Rear pole and end closure of a solenoid, 600 a year. The pull on its 46 mm armature should stay roughly level over a 30 mm stroke. Take the housing's rear face as datum and count forward.

- Housing: 94 H7 seat, 12 mm deep to a shoulder, then an 88 mm bore. The rim is staked inward after assembly.
- Armature: its face travels from 57 to 27 mm.
- Coil: smallest bore 58.4 mm, its rear end at 16 mm.
- Landing stack: a 0.5 mm brass disc, 46.3 mm across, on a rubber buffer 36 mm across and 5 mm thick. The rubber may give 1.5 mm before the disc meets steel.
- Rod: 12 mm, running out at the rear through a 12 × 14 × 12 mm bush and a 12 × 18 × 3 mm wiper.

Up to 5 kg lands on it, at 112 °C, with dust outside.

A level pull needs a pole that saturates bit by bit. The front is therefore a tapered collar 32 mm long round a 46.8 mm bore. Its outside grows from 47.4 to 58 mm, so the wall runs from 0.3 to 5.6 mm. The tip reaches 57 mm, level with the armature's face at the start of the stroke.

The pole face lies at 25 mm. A recess 39 mm wide and 3.5 mm deep holds the buffer with room to bulge and leaves 1.5 mm of it proud, which is the travel allowed.

Behind it come the 14 mm bush seat and the 18 mm wiper seat. The 12 mm flange, 94.08 mm across, presses in against the shoulder. A 90 mm step, 4 mm long, gives the staked rim its hold.

The material is soft 11SMnPb30. Cone, pole face, bush seat and press seat are turned in one chucking, so the air gap stays even.

The model, in CadQuery:

```python
"""Core. Rear pole with the control cone. It closes the housing and carries the rear buffer and bearing.

x runs rearward from the cone's tip; the housing's rear face is at x = 57.
"""

import math
import cadquery as cq

EDGE = 0.5  # edge break and small lead-in
LEAD_IN = 1  # lead-in of the large seats
PRESS = 0.08  # interference of the core in the housing
END_SEAT_D = 94
REBATE_D = 90  # step that the staked rim holds
REBATE_L = 4
BUSH_D = 14  # ISO 3547 wrapped bush 12 x 14 x 12
BUSH_L = 12
WIPER_D = 18
WIPER_DEPTH = 6.5  # floor of the wiper's seat, from the rear face
ROD_HOLE_D = 12.5
BUFFER_SEAT_D = 39  # in the core, with room to bulge
BUFFER_SINK = 3.5  # leaves 1.5 to brake the load in
ARMATURE_D = 46
POLE_BORE = ARMATURE_D + 0.8  # 0.4 of air all round the armature keeps its side pull on the bushes low
HUB_D = 58
FLANGE_T = 12  # of the core
CORE_L = 57
CONE_L = 32  # control cone, which evens out the force over the stroke
CONE_TIP_D = POLE_BORE + 0.6


def half_section(*corners):
    """Half the section of a round piece, from corners given as (x, diameter)."""
    return cq.Workplane("XY").polyline([(x, d / 2) for x, d in corners]).close()


def rims(piece, *places):
    """The circular edges of a round piece at places given as (x, diameter)."""
    return piece.edges("%CIRCLE").filter(
        lambda edge: any(math.dist((edge.Center().x, 2 * edge.radius()), place) < 0.001 for place in places))


flange_d, flange_at, rebate_at = END_SEAT_D + PRESS, CORE_L - FLANGE_T, CORE_L - REBATE_L
buffer_floor = CONE_L + BUFFER_SINK
bush_floor, wiper_floor = buffer_floor + BUSH_L, CORE_L - WIPER_DEPTH
core = half_section(
    (0, POLE_BORE), (0, CONE_TIP_D), (CONE_L, HUB_D),
    (flange_at, HUB_D), (flange_at, flange_d), (rebate_at, flange_d), (rebate_at, REBATE_D),
    (CORE_L, REBATE_D), (CORE_L, WIPER_D), (wiper_floor, WIPER_D), (wiper_floor, ROD_HOLE_D),
    (bush_floor, ROD_HOLE_D), (bush_floor, BUSH_D), (buffer_floor, BUSH_D),
    (buffer_floor, BUFFER_SEAT_D), (CONE_L, BUFFER_SEAT_D), (CONE_L, POLE_BORE),
).revolve(360, (0, 0, 0), (1, 0, 0))
core = rims(core, (flange_at, flange_d)).chamfer(LEAD_IN)
core = rims(core, (CORE_L, REBATE_D), (CORE_L, WIPER_D), (buffer_floor, BUSH_D)).chamfer(EDGE)

result = core
```
